The hub is the turning core of a robot's two largest joints: it ties a gear on one side to the next link on the other. That makes 400 a year.

Depths count from the link's seating face.
- Link: 46 mm centring hole, eight M6 threads on a 64 mm circle from 22.5°, two 6 mm pin holes on the same circle at 0 and 180°. The long screws come from the gear.
- Rotary seal on a 90 mm track, 2 to 9 mm deep.
- Crossed roller bearing, 80 mm bore, 11 to 27 mm deep. The gear's collar has an 80 mm bore, which centres the gear on the hub's end, and presses on the bearing's inner ring at 27 mm; the gear's inner face lies at 30 mm. In one of the two joints a 40 mm spacer stands between hub and gear, with the same collar and face toward the hub.
- A fixed 35 mm tube runs through the middle, with a 35 × 47 × 7 seal that turns with the hub at the gear end.

Peak torque is 280 N m, with grease on the gear side. The arm should be light.

Bearing seat and seal track both want a hard, ground surface, so the hub is 42CrMo4, turned, drilled, hardened, and ground on those two diameters. Hardening can move the rest by a few hundredths, as much as the spigot's 0.04 mm of play in the link, so the bearing's shoulder, the link's seating face, the spigot and the 47 mm seal pocket are left with stock and turned to size after it.

The bearing ring sits on 80 mm against a shoulder, above which the 90 mm seal track begins. The hub's end stops 0.15 mm short of the gear's face. The screws therefore clamp the bearing ring itself, whatever its width within tolerance.

Two pin holes share the torque with screw friction. Even alone, the pins would see 280 / 0.064 = 4.4 kN each.

A 4 mm spigot centres the link. Inside, a 47 mm pocket takes the tube's seal, and the bore beyond it is 38 mm, 1.5 mm clear of the tube.

To save mass, six 11 mm holes are drilled between the screws, 24 mm deep, which takes out about 0.1 kg. They are blind, so grease can't pass through them.

CAD program (FreeCAD, mm):

```python
"""Joint hub. The link's seating face lies at z = 23; depths from it run down, toward the gear."""

import math
import FreeCAD as App
import Part
from FreeCAD import Vector


class Joint:
    """One size of main joint."""

    def __init__(self, bore, width, track, hub_screws, hub_thread):
        self.bore = bore  # crossed roller bearing
        self.width = width
        self.track = track  # radial seal: shaft
        self.hub_screws = hub_screws
        self.hub_thread = hub_thread


def polar(r, angle):
    return r * math.cos(math.radians(angle)), r * math.sin(math.radians(angle))


def circle_of(r, count, first=0):
    return [polar(r, first + 360 * k / count) for k in range(count)]


def both_y(points):
    return [(x, side * y) for x, y in points for side in (1, -1)]


def above(z, points, d, depth):
    """Holes that enter downward at the height z."""
    return [Part.makeCylinder(d / 2, depth, Vector(x, y, z), Vector(0, 0, -1)) for x, y in points]


def below(z, points, d, depth):
    """Holes that enter upward at the height z."""
    return [Part.makeCylinder(d / 2, depth, Vector(x, y, z)) for x, y in points]


LEAD_IN = 0.5
PLAY = 0.02
NIP = 0.15  # left open beside a crossed roller ring, so that the screws clamp the ring at any width within its tolerance
SEAL_WIDTH = 7
LARGE = Joint(80, 16, 90, 32, 6)
BEARING_SEAT = -4
HUB_TOP = 23
HUB_END, HUB_PILOT, HUB_BORE = -7, 46, 38
HUB_PIN = 6
HUB_TIP = HUB_END + NIP
TUBE_SEAL = 47
HUB_WELLS = above(HUB_TOP, both_y([polar(LARGE.hub_screws, angle) for angle in (45, 90, 135)]), 11, 24)  # they lighten the hub, and are blind to keep the grease in


def hub_holes(size, z, depth):
    """For the screws, and for the pins."""
    return below(z, circle_of(size.hub_screws, 8, 22.5), size.hub_thread * 1.1, depth) + below(z, circle_of(size.hub_screws, 2), HUB_PIN, depth)


def broken(points):
    """A turned profile (r, z); a third number chamfers that corner."""
    out = []
    for k, p in enumerate(points):
        near = (points[k - 1], points[(k + 1) % len(points)]) if len(p) > 2 else ()
        out += [tuple(p[i] + (q[i] - p[i]) * p[2] / math.dist(p[:2], q[:2]) for i in (0, 1)) for q in near] or [p]
    return out


def turn(profile):
    """Revolves a profile (r, z) about the z axis."""
    points = [Vector(r, 0, z) for r, z in profile]
    face = Part.Face(Part.makePolygon(points + points[:1]))
    return face.revolve(Vector(0, 0, 0), Vector(0, 0, 1), 360)


def hub_profile(size):
    shoulder, pilot = BEARING_SEAT + size.width, HUB_PILOT / 2 - PLAY
    return broken([(TUBE_SEAL / 2, HUB_TIP, LEAD_IN), (size.bore / 2, HUB_TIP, LEAD_IN), (size.bore / 2, shoulder), (size.track / 2, shoulder, 1), (size.track / 2, HUB_TOP, 1), (pilot, HUB_TOP),
                   (pilot, HUB_TOP + 4, LEAD_IN), (HUB_BORE / 2, HUB_TOP + 4, 0.5), (HUB_BORE / 2, HUB_TIP + SEAL_WIDTH), (TUBE_SEAL / 2, HUB_TIP + SEAL_WIDTH)])


def joint_hub(size, wells):
    hub = turn(hub_profile(size))
    return hub.cut(hub_holes(size, HUB_END, HUB_TOP - HUB_END) + wells)


result = joint_hub(LARGE, HUB_WELLS)
Part.show(result)
```
